- The part carries the insulation under a bath's tank, roofs the condenser's air space and ties the rear panel to the condenser. The filled tank hangs from the deck, so the load is light.
- Datum: X forward from the rear panel's inner face, Y from the middle, Z from the part's top.
- Insulation: a block with a base of about 340 × 310 mm, centred at X 174, Y 0.
- Rear panel: M4 clearance holes at Y 0 and ±140, Z −10, with screws driven from behind.
- Two condenser end plates support the front, from X 317 to 420 and out to Y ±157. They have M4 threads at X 350 and 392, Y ±150.
- Lagged pipes, 28 mm outside, pass upright at (104, 82), (167, 60) and (62, 48).
- An air filter slides in from the front, directly under the part, from X 415.
- Other pipes pass below Z −26.1. Side panels are at Y ±193.
- Damp room air. 2,000 a year.

The load is small, but the sheet spans over 300 mm from the rear panel to the condenser plates. I turret-punch it from 1.5 mm galvanised steel and fold three edges down on a brake, which stiffens the span.

- **Size:** 420 × 332 mm. At this width the side flanges come down 7.5 mm outside the condenser plates.
- **Flanges:** 18 mm deep, which leaves about 8 mm above the pipes below. The front edge has none, because a flange there would block the filter.
- **Rear fixing:** three extruded collars tapped M4 in the rear flange give 2.7 mm of thread. The panel can then be screwed on from behind with no nuts inside.
- **Front fixing:** four 4.8 mm holes over the threads in the condenser plates. The screw heads lie outside the insulation's base.
- **Pipe holes:** 29 mm, half a millimetre clear all round the lagging, so it can be pushed up after the pipes are joined.

CAD program (CadQuery, mm):

```python
"""Tank shelf.

The solid's X 0 is the middle of its length, 210.05 mm forward of the rear panel's inner face.
The X values in the constants run from the cabinet's middle, 212.1 mm forward of that face.
Y and Z are as in the brief.
"""

import cadquery as cq

BOTH = (-1, 1)
T, HEAVY = 1.2, 1.5  # sheet gauges
M4_CLEAR, COLLAR_H, FLANGE = 4.8, 1.2, 18
CASE_X = 213.3
SLEEVE_D = 28
SHELF_W = 332
CORE_Y = 139
END_X = 208
COIL_Y = 82
COIL_IN, COIL_OUT, DRAIN = (-108, COIL_Y), (-45, 60), (-150, 48)
SHELF_X = (END_X - CASE_X + T) / 2
REAR_SCREWS = [(y, -10) for y in (-140, 0, 140)]
SHELF_SCREWS = [(x, s * (CORE_Y + 11)) for s in BOTH for x in (138, 180)]

length = END_X + CASE_X - T
r = HEAVY  # inside bend radius
bend = r + HEAVY
x0, y0 = length / 2 - bend, SHELF_W / 2 - bend  # bend lines

# the sheet with its -y and +y flanges
shelf = (
    cq.Workplane("YZ", origin=(-x0, 0, 0))
    .moveTo(-SHELF_W / 2, -FLANGE)
    .vLineTo(-bend)
    .tangentArcPoint((bend, bend))
    .hLineTo(y0)
    .tangentArcPoint((bend, -bend))
    .vLineTo(-FLANGE)
    .hLine(-HEAVY)
    .vLineTo(-bend)
    .tangentArcPoint((-r, r))
    .hLineTo(-y0)
    .tangentArcPoint((-r, -r))
    .vLineTo(-FLANGE)
    .close()
    .extrude(x0 + length / 2)
)

# the -x flange
rear = (
    cq.Workplane("XZ")
    .moveTo(-length / 2, -FLANGE)
    .vLineTo(-bend)
    .tangentArcPoint((bend, bend))
    .hLineTo(0)
    .vLine(-HEAVY)
    .hLineTo(-x0)
    .tangentArcPoint((-r, -r))
    .vLineTo(-FLANGE)
    .close()
    .extrude(y0, both=True)
)

# Extruded collars, tapped M4
rear_face = cq.Workplane("YZ", origin=(-length / 2, 0, 0))
collars = rear_face.pushPoints(REAR_SCREWS).circle((4 + HEAVY) / 2).extrude(HEAVY + COLLAR_H)
taps = rear_face.pushPoints(REAR_SCREWS).circle(4 / 2).extrude(HEAVY + COLLAR_H)

top = cq.Workplane("XY", origin=(-SHELF_X, 0, 0))
screw_holes = top.pushPoints(SHELF_SCREWS).circle(M4_CLEAR / 2).extrude(3, both=True)
sleeve_holes = (
    top.pushPoints([COIL_IN, COIL_OUT, DRAIN]).circle((SLEEVE_D + 1) / 2).extrude(3, both=True)
)

result = shelf.union(rear).union(collars).cut(taps).cut(screw_holes).cut(sleeve_holes)
```
